Eight metal-bright studs ring the dome of a toy quadcopter. The dome's seats are settled; the stud is not.
- At each seat the dome slopes at 38 degrees.
- The seat is oval in plan, 5.6 mm down the slope and 7.1 mm across it. Its walls are vertical, and its floor lies 0.9 mm under the dome's surface, parallel to it.
- A vertical 2.0 mm hole passes through the seat's centre. The deck below lies 4.1 mm under the dome's surface there.
- The stud should stand about 1 mm proud and look round when seen square to the slope.
- It goes in by hand from straight above, and must find its own direction.
- All eight sit at the top of a craft whose every gram costs flight time.
- It must stay put in a 1 m fall. 800,000 a year.

Solid brass would give the look, but at this volume of material each stud would weigh about 0.5 g, or over 4 g a craft. Moulded ABS weighs under 0.1 g and takes a bright metal coating well, so I use that.

The visible face is a spherical cap, 6.9 mm across and 1.25 mm high, set square to the slope. Below it the sides run vertically, 5.4 x 6.9 mm in plan, so the stud drops straight into its seat with 0.1 mm of play all round. The oval outline and the sloping underside let it sit properly only in line with the slope.

A 1.8 mm peg reaches about 2.6 mm below the underside. It centres the stud, gives the glue more surface, and ends 0.4 mm above the deck. The mould parts along the sloping underside, which keeps the joint line off the bright face.

The part in CadQuery (millimetres):

```python
"""Stud, drawn in its place on the craft. The z axis is the dome's axis, and points up.
The seat's centre on the dome's surface is at x = 29.6, z = 70.1, and the dome falls toward +x."""

import math
import cadquery as cq

PLAY = 0.1
DOME_R, DOME_SEAT_Z, DOME_RIM_Z, DOME_CREASE, DOME_TOP_Z = 33.5, 66, 66.6, (25.2, 73.1), 79.3
STUD_AT = (29.6, 70.1)
STUD_D = 6.9
STUD_H = 1.25
STUD_SLOPE = math.atan2(DOME_CREASE[1] - DOME_RIM_Z, DOME_R - DOME_CREASE[0])
STUD_SINK, STUD_PEG_D, STUD_PEG_L = 0.9, 2, 3.7


def stud_plane(depth):
    """The plane that touches the dome at a stud, or lies so deep under it."""
    normal = cq.Vector(math.sin(STUD_SLOPE), 0, math.cos(STUD_SLOPE))
    origin = cq.Vector(STUD_AT[0], 0, STUD_AT[1]) - normal * depth
    return cq.Plane(origin=origin, xDir=(0, 1, 0), normal=normal)


def stud_column(more, depth):
    """A stud's outline, a little larger, drawn straight up from that depth."""
    below = cq.Workplane(stud_plane(depth)).rect(2 * STUD_D, 2 * STUD_D).extrude(-STUD_D)
    return (
        cq.Workplane("XY", origin=(STUD_AT[0], 0, DOME_SEAT_Z))
        .ellipse(STUD_D / 2 * math.cos(STUD_SLOPE) + more, STUD_D / 2 + more)
        .extrude(DOME_TOP_Z - DOME_SEAT_Z)
        .cut(below)
    )


radius = (STUD_D ** 2 / 4 + STUD_H ** 2) / (2 * STUD_H)
centre = stud_plane(radius - STUD_H)

# The sphere's poles lie along y and its seam points down, clear of the stud's face.
ball = cq.Workplane(
    cq.Plane(origin=centre.origin, xDir=centre.zDir * -1, normal=(0, -1, 0))
).sphere(radius)

peg = (
    cq.Workplane("XY", origin=(STUD_AT[0], 0, STUD_AT[1] - STUD_PEG_L))
    .circle(STUD_PEG_D / 2 - PLAY)
    .extrude(STUD_PEG_L)
)

result = ball.intersect(stud_column(0, STUD_SINK)).union(peg)
```
